Needed 4,000 times a year, this is the moving half of a desk lamp's lower friction joint, and it joins the pivot to a 12.7 mm arm tube. The tube stands at right angles to the pivot, its axis 27 mm behind the pivot and 4 mm from the plane where the halves meet; it ends 6 mm below the pivot's level in a plain 11 mm foot 4 mm long, with 17 mm of 20 threads per inch above that. The fixed half is a disc of 15 mm radius whose neck starts 16.5 mm below the pivot, a 26.5 × 18 × 1.5 mm friction washer is centred on the plane, and a bolt with a 12 mm head and a 6.4 mm square, 3 mm long, must turn with this part, its head seated 6.5 mm from the plane. The bolt pulls with 500 N and the joint slips at 2.2 N m.

The tube needs a long thread, and the joint needs a flat disc 27 mm away. One brass casting in CC754S, from a gravity die, gives both, and its bare friction seat will not rust.

The disc has a 15 mm radius and a 27 mm pocket that seats the friction washer. A 6.7 mm square hole takes the bolt's square, so the bolt follows the arm, and a 15 mm spot face seats its head.

Behind the disc the body becomes a block 19 mm wide and 16 mm high with a rounded end, which leaves about 3 mm of metal around the thread. A 15.5 mm boss, with 1.4 mm of metal outside the thread, carries the hole up to 13 mm above the pivot. The hole is 19 mm deep, so the tube's foot lands on its floor and can be screwed hard down. About 15 mm of thread engages, nearly 12 turns. Tapping stops 2 mm short of the floor, where the tube's plain foot needs no thread.

CAD program (FreeCAD, mm):

```python
"""Elbow. The pivot is the z axis and the halves meet at z = 0; +x points behind the pivot, +y up along the arm tube."""

import math
import FreeCAD as App
import Part
from FreeCAD import Vector

ARM_D = 12.7
ARM_CORE = 11.5
LOW_SPLIT = 4
GAP = 0.5
DRAFT = 3
LOW_R, LOW_T, LOW_EDGE, LOW_SHOULDER = 15, 8.5, 3.5, 16.5  # head radius, thickness, edge radius; where the full neck begins
LOW_TAIL = (23, 22)
ELBOW_REACH, ELBOW_W, ELBOW_H, ELBOW_BOSS, ELBOW_BOSS_D = 27, 19, 16, 13, 15.5
ELBOW_TAP = 17
ELBOW_DRILL = 19
LOW_FRICTION_D = 26.5
FRICTION_T = 1.5
FRICTION_PLAY = 0.5
SQUARE_HOLE = 6.7
SPOT_D, HEAD_SEAT = 15, 6.5  # bare spot face for the bolt's head, from where the halves meet
SEAT_Z = FRICTION_T / 2
SLOPE = math.tan(math.radians(DRAFT))


def teardrop(r, flank, length, radius=6, z=LOW_SPLIT):
    """The head's outline where the halves of the mould part, its tail's corners rounded."""
    s, c = math.sin(math.radians(flank)), math.cos(math.radians(flank))
    touch = (r * s, r * c)
    x = length - radius
    y = (r - radius - x * s) / c
    corner = (x + radius * s, y + radius * c)
    half = math.radians(90 - flank) / 2
    middle = (x + radius * math.cos(half), y + radius * math.sin(half))
    touch_low, touch_high = Vector(touch[0], -touch[1], z), Vector(touch[0], touch[1], z)
    corner_low, corner_high = Vector(corner[0], -corner[1], z), Vector(corner[0], corner[1], z)
    end_low, end_high = Vector(length, -y, z), Vector(length, y, z)
    return Part.Wire([
        Part.LineSegment(touch_low, corner_low).toShape(),
        Part.Arc(corner_low, Vector(middle[0], -middle[1], z), end_low).toShape(),
        Part.LineSegment(end_low, end_high).toShape(),
        Part.Arc(end_high, Vector(middle[0], middle[1], z), corner_high).toShape(),
        Part.LineSegment(corner_high, touch_high).toShape(),
        Part.Arc(touch_high, Vector(-r, 0, z), touch_low).toShape(),
    ])


def drafted_head(r, flank, length, height, radius=6):
    """The teardrop drawn up or down from the parting plane, narrowing with the draft."""
    inset = abs(height) * SLOPE
    outline = teardrop(r, flank, length, radius)
    end = teardrop(r - inset, flank, length - inset, radius - inset, LOW_SPLIT + height)
    return Part.makeLoft([outline, end], True, True)


def half_casting(r, thick, edge, tail, shoulder, parting, neck):
    """A head on its neck, cut back to the shoulder where the other half turns."""
    upper = drafted_head(r, *tail, thick - parting)
    top = max(upper.Faces, key=lambda f: f.CenterOfMass.z)
    upper = upper.makeFillet(edge, top.Edges)
    lower = drafted_head(r, *tail, -parting)
    section = [(-2 * r, GAP / 2), (-2 * r, -20), (shoulder + 20 * SLOPE, -20), (shoulder, GAP / 2)]
    points = [Vector(x, -2 * r, z) for x, z in section]
    clearance = Part.Face(Part.makePolygon(points + points[:1])).extrude(Vector(0, 4 * r, 0))
    return upper.fuse(lower).fuse(neck.translated(Vector(0, 0, parting))).cut(clearance)


def elbow_casting():
    w, h = ELBOW_W / 2, ELBOW_H / 2
    side = Part.makePolygon([
        Vector(ELBOW_REACH, h, w),
        Vector(LOW_SHOULDER, h, w),
        Vector(8, h, 3),
        Vector(8, h, -w),
        Vector(ELBOW_REACH, h, -w),
    ])
    back = Part.Arc(Vector(ELBOW_REACH, h, -w), Vector(ELBOW_REACH + w, h, 0), Vector(ELBOW_REACH, h, w)).toShape()
    block = Part.Face(Part.Wire(side.Edges + [back])).extrude(Vector(0, -ELBOW_H, 0))
    shoulder = Vector(LOW_SHOULDER, 0, w)
    bend = min(block.Edges, key=lambda e: e.CenterOfMass.distanceToPoint(shoulder))
    block = block.makeFillet(6, [bend])

    section = [
        (h, 0), (h - ELBOW_W * SLOPE, ELBOW_W), (ELBOW_W * SLOPE - h, ELBOW_W), (-h, 0),
        (ELBOW_W * SLOPE - h, -ELBOW_W), (h - ELBOW_W * SLOPE, -ELBOW_W),
    ]
    points = [Vector(0, y, z) for y, z in section]
    drafted = Part.Face(Part.makePolygon(points + points[:1])).extrude(Vector(2 * ELBOW_REACH, 0, 0))

    top, r = ELBOW_BOSS - h + 1, ELBOW_BOSS_D / 2  # the boss sweeps up into the arm
    profile = [(0, 0), (w - 0.1, 0), (w - 0.1, 0.5), (r + 0.3, 1.8), (r, top), (0, top)]
    points = [Vector(ELBOW_REACH + x, h - 1 + y, 0) for x, y in profile]
    boss = Part.Face(Part.makePolygon(points + points[:1])).revolve(
        Vector(ELBOW_REACH, 0, 0), Vector(0, 1, 0), 360
    )
    waist = [
        e for e in boss.Edges
        if isinstance(e.Curve, Part.Circle) and abs(e.Curve.Radius - (r + 0.3)) < 1e-4
    ]
    boss = boss.makeFillet(2.5, waist)

    neck = block.common(drafted).fuse(boss)
    return half_casting(LOW_R, LOW_T, LOW_EDGE, LOW_TAIL, LOW_SHOULDER, LOW_SPLIT, neck)


casting = elbow_casting()
washer_seat = Part.makeCylinder((LOW_FRICTION_D + FRICTION_PLAY) / 2, SEAT_Z)
square = Part.makeBox(SQUARE_HOLE, SQUARE_HOLE, LOW_T, Vector(-SQUARE_HOLE / 2, -SQUARE_HOLE / 2, 0))
spot = Part.makeCylinder(SPOT_D / 2, LOW_T, Vector(0, 0, HEAD_SEAT))

mouth = Vector(ELBOW_REACH, ELBOW_BOSS, LOW_SPLIT)
thread = Part.makeCylinder(ARM_D / 2, ELBOW_TAP, mouth, Vector(0, -1, 0))
core = Part.makeCylinder(ARM_CORE / 2, ELBOW_DRILL, mouth, Vector(0, -1, 0))

result = casting.cut(washer_seat).cut(square).cut(spot).cut(thread).cut(core).removeSplitter()
Part.show(result)
```
